This part turns liquid into drops on a spraying drone: liquid falls on it, and it throws the liquid off its edge.

Datum: the lower lip of the fixed feed collar above, on the shaft's axis.

- Liquid, up to 8 L/min, falls through the collar's 26 mm bore round the shaft. The part must not touch the lip.
- Shaft: 8 mm, ends 20 mm below the lip. A 3 x 14 mm spring pin crosses it 15 mm below the lip and drives the part.
- Speed 1,000 to 14,000 rpm, torque 0.3 N m, at peak 0.42. Speed sets the drop size, so the liquid must leave evenly all round.
- Chemicals, grit, an occasional touch of a crop. Users change it in the field.
- Light and well balanced.
- 400 a year, plus spares.

Even drops need liquid that has reached the speed of the rim before it leaves. Twenty-four radial grooves, 2.5 mm wide and 1 deep, share it out and carry it round. They start 15 mm from the axis, just outside the ring where the collar pours, and run out over the edge.

The disc is 90 mm across; at 14,000 rpm its rim moves at 66 m/s. Acetal stands most farm chemicals, is light, and is strong enough: at that speed the stress at the bore is about 5 MPa. The disc is 3 mm thick, which leaves 2 under the grooves, and runs 6 mm below the lip.

As drawn, the disc asks too much torque at full flow and top speed: 0.133 kg/s x 66 m/s x 0.045 m = 0.40 N m. The drive reaches that at its peak, but holds only 0.3, which is enough for 6 L/min at 14,000 rpm. To spray all 8 steadily at that speed, the disc must shrink to 76 mm: 0.133 kg/s x 56 m/s x 0.038 m = 0.28 N m. Its drops are then slightly coarser.

The hub, about 14 mm across, reaches 11 mm below the disc, out of the liquid's way, and hides the pin.

Moulding gives all grooves at once and repeats them for spares. A moulded bore is tapered, so bore and pin hole are finished in a jig; the bore, 8.02 mm, keeps the disc true.

The model, in build123d:

```python
"""Spray disc. Z runs up the shaft's axis; the collar's lip lies at Z = -18."""

from build123d import *

DISC_D, DISC_TOP, DISC_THICK, DISC_GROOVES, DISC_BORE, DISC_PIN_Z = 90, -24, 3, 24, 8.02, -33
DOWN = (Align.CENTER, Align.CENTER, Align.MAX)


def face_at(origin, outward, x_dir=None):
    return Plane(origin, x_dir=x_dir, z_dir=outward)


def holes(d, face, points, depth):
    """Holes sunk into a face, whose Z points out of the material."""
    with Locations(face), Locations(*points):
        Cylinder(d / 2, depth, align=DOWN, mode=Mode.SUBTRACT)


def level(z):
    return Plane.XY.offset(z)


def stalk_bolt(z):
    """A plane through the shaft's axis at height z; the pin's hole runs square to it."""
    return face_at((0, 0, z), (0, 1, 0), (1, 0, 0))


def disc_blank():
    with BuildPart() as disc:
        with Locations((0, 0, DISC_TOP)):
            Cylinder(DISC_D / 2, DISC_THICK, align=DOWN)
            Cone(7, 7.3, 14, align=DOWN)
            Cone(3.7, 3.85, 14, align=DOWN, mode=Mode.SUBTRACT)
        with BuildSketch(level(DISC_TOP)), PolarLocations(DISC_D / 2, DISC_GROOVES):
            SlotOverall(DISC_D - 30, 2.5)
        extrude(amount=-1, mode=Mode.SUBTRACT)
    return disc.part


blank = disc_blank()
with BuildPart() as disc:
    add(blank)
    holes(DISC_BORE, level(DISC_TOP), [(0, 0)], 14)
    holes(3, stalk_bolt(DISC_PIN_Z).offset(10), [(0, 0)], 20)

result = disc.part
```
